Design the tube that joins the two end shields of a servo motor, holds its stator and carries away its heat. Datum: centre of the front end, z rearward, y up; the tube is 190 mm long.

- Each shield enters by 7 mm with a register of 129.93 mm. Its O-ring stands out to 130.8 mm.
- The stator stack, 130.22 mm across, enters from the rear and lies from z = 38 to 148. It must resist 43 N m at 80 K above room temperature. A notch at its lowest point, 3.2 mm wide and 1.4 mm deep, sets its angle.
- Four M5 tie screws run the full length at (±58, ±40.5). A 3 mm dowel stands 4 mm out of each shield at (40, -57.5).
- M10 mounting bolts pass outside at 82.5 mm radius, on the diagonals.
- A rating plate, 76 by 42 mm, goes on the side at x = -70, with 2 by 4 mm grooved pins at z = 7.5 and 78.5.

Water jets strike it. Room: 160 mm wide. We need 6,000 a year.

Everything that runs the full length has one section, so I extrude it in 6063-T6, saw it and bore it from both ends. The raw bore of 128.4 mm leaves 0.8 mm a side. Between z = 7.5 and 38 it stays raw, and its step stops the stack.

The finished bore is 130 mm, 0.22 mm under the stack. The hot aluminium outgrows the steel by up to 0.13 mm, so 0.09 mm remains. In a 4.9 mm wall that presses with 3.6 MPa, and at a friction of 0.1 holds about 1,000 N m.

Round ribs carry 6 mm channels for the tie screws, 2.7 mm clear of the bore. The corner grooves leave 10.8 mm from each mounting bolt's centre to the nearest rib, enough for an M10 head. Both mouths open to 131.4 mm at 20°, so the O-rings slide in uncut. A 3 mm hole underneath takes a pin that reaches 1 mm into the stator's notch. This hole pierces the wall, so the pin is pressed in with sealant to keep the water out. The dowel holes are 3.3 mm, since the registers do the centring. Paint protects the outside.

The model, in FreeCAD:

```python
"""Housing."""

import math
import FreeCAD as App
import Part
from FreeCAD import Vector

FLANGE = 140
FLANGE_T = 14
BODY_D, FLAT_W = 140, 48
ROOF_TOP, ROOF_SLOPE, ROOF_R = 70.5, 3.5, 3  # the top falls to both sides of a crease
HOUSING_END = 204
HOUSING_L = HOUSING_END - FLANGE_T
TIE_X, TIE_Y, TIE_RIB = 58, 40.5, 7  # centre and radius of the round ribs on the sides
RIDGE_X, RIDGE_Y, RIDGE_R = 43.5, 61.5, 1.5  # corner of the ridges on top and underneath
TIE_CHANNEL = 6
BORE_D, RAW_BORE_D = 130, 128.4
REGISTER_L = 7
RAMP, RAMP_L = 0.7, 1.9  # a lead-in of 20 degrees, which opens 0.6 wider than its O-ring stands
DOWEL_D = 3
DOWEL_XY = (40, -57.5)
PLATE_AT = 57
RIVET_SPAN = 71
RIVET_D = 2
STATOR_PIN_L, STATOR_PIN_AT = 6, 150
STACK_AT = 52


def corners(x, y):
    return [(x, y), (-x, y), (-x, -y), (x, -y)]


def slope(length, angle):
    return length * math.tan(math.radians(angle))


def mirrored(half):
    """An outline from its right half."""
    return half + [(-p[0], *p[1:]) for p in reversed(half)]


def outline(points):
    """A face through (x, y) or (x, y, corner radius)."""
    spots = [Vector(p[0], p[1], 0) for p in points]
    pieces = []  # start, middle and end of each corner
    for i, p in enumerate(points):
        spot = spots[i]
        if len(p) == 2:
            pieces.append((spot, None, spot))
            continue
        radius = p[2]
        back = (spots[i - 1] - spot).normalize()
        ahead = (spots[(i + 1) % len(spots)] - spot).normalize()
        half = back.getAngle(ahead) / 2
        reach = radius / math.tan(half)
        middle = spot + (back + ahead).normalize() * (radius / math.sin(half) - radius)
        pieces.append((spot + back * reach, middle, spot + ahead * reach))
    edges = []
    for i, (start, middle, end) in enumerate(pieces):
        if middle is not None:
            edges.append(Part.Arc(start, middle, end).toShape())
        edges.append(Part.LineSegment(end, pieces[(i + 1) % len(pieces)][0]).toShape())
    return Part.Face(Part.Wire(edges))


def blind_hole(d, depth, start, direction):
    """A blind hole with a drill point, from start along direction."""
    core = Part.makeCylinder(d / 2, depth, start, direction)
    tip = Part.makeCone(d / 2, 0, slope(d / 2, 31), start + direction * depth, direction)
    return core.fuse(tip)


TIE_HOLES = corners(TIE_X, TIE_Y)
DOWEL_DEPTH, RIVET_DEPTH = 4.8, 3.4


def housing_body():
    """A round body with three flats and a shallow roof; each corner is a groove between a round screw rib and a ridge."""
    length = Vector(0, 0, HOUSING_L)
    flat = [(40, -FLAT_W / 2 - 6), (FLANGE / 2, -FLAT_W / 2, 1), (FLANGE / 2, FLAT_W / 2, 1), (40, FLAT_W / 2 + 6)]
    roof = mirrored([(FLAT_W / 2 + 6, 40), (FLAT_W / 2, ROOF_TOP - slope(FLAT_W / 2, ROOF_SLOPE), 1)])
    roof = roof[:2] + [(0, ROOF_TOP, ROOF_R)] + roof[2:]
    top, lean = TIE_Y + TIE_RIB, 20
    rib = [(40, top), (TIE_X + TIE_RIB / math.tan(math.radians(45 - lean / 2)), top, TIE_RIB)]
    rib += [(rib[1][0] - slope(21, lean), top - 21), (40, top - 21)]
    ridge = [(25, 45), (RIDGE_X + slope(RIDGE_Y - 45, lean), 45), (RIDGE_X, RIDGE_Y, RIDGE_R), (25, RIDGE_Y + 2)]

    faces = [outline(flat).rotated(Vector(0, 0, 0), Vector(0, 0, 1), angle) for angle in (180, 270, 0)]
    faces.append(outline(roof))
    for sx, sy in corners(1, 1):
        for shape in (rib, ridge):
            faces.append(outline([(sx * p[0], sy * p[1], *p[2:]) for p in shape]))

    radius = BODY_D / 2 - 0.1
    body = Part.makeCylinder(radius, HOUSING_L)
    body = body.multiFuse([face.extrude(length) for face in faces]).removeSplitter()
    grooves = []
    for edge in body.Edges:
        c = edge.CenterOfMass
        if abs(c.z - HOUSING_L / 2) < 0.001 and abs(math.hypot(c.x, c.y) - radius) < 0.001:
            grooves.append(edge)
    return body.makeFillet(1.2, grooves)


FRONT_BORE = [
    Part.makeCylinder(BORE_D / 2, REGISTER_L + 0.5),
    Part.makeCone(BORE_D / 2 + RAMP, BORE_D / 2, RAMP_L),
]
REAR_BORE = [
    Part.makeCylinder(BORE_D / 2, HOUSING_END - STACK_AT, Vector(0, 0, STACK_AT - FLANGE_T)),
    Part.makeCone(BORE_D / 2, BORE_D / 2 + RAMP, RAMP_L, Vector(0, 0, HOUSING_L - RAMP_L)),
]
RIVETS_AT = [PLATE_AT + side * RIVET_SPAN / 2 for side in (-1, 1)]
HOUSING_DOWEL_D = DOWEL_D + 0.3  # the dowel is tight in the shield; the register centres, so it has play here

cuts = [Part.makeCylinder(RAW_BORE_D / 2, HOUSING_L)]
cuts += [Part.makeCylinder(TIE_CHANNEL / 2, HOUSING_L, Vector(x, y, 0)) for x, y in TIE_HOLES]
cuts += FRONT_BORE + REAR_BORE
for z, direction in ((0, Vector(0, 0, 1)), (HOUSING_L, Vector(0, 0, -1))):
    cuts.append(blind_hole(HOUSING_DOWEL_D, DOWEL_DEPTH, Vector(*DOWEL_XY, z), direction))
for z in RIVETS_AT:
    cuts.append(blind_hole(RIVET_D, RIVET_DEPTH, Vector(-FLANGE / 2, 0, z - FLANGE_T), Vector(1, 0, 0)))
# for the pin that clocks the stator
cuts.append(Part.makeCylinder(DOWEL_D / 2, STATOR_PIN_L, Vector(0, -FLANGE / 2, STATOR_PIN_AT - FLANGE_T), Vector(0, 1, 0)))

housing = housing_body()
for tool in cuts:
    housing = housing.cut(tool)

result = housing.removeSplitter()
Part.show(result)
```
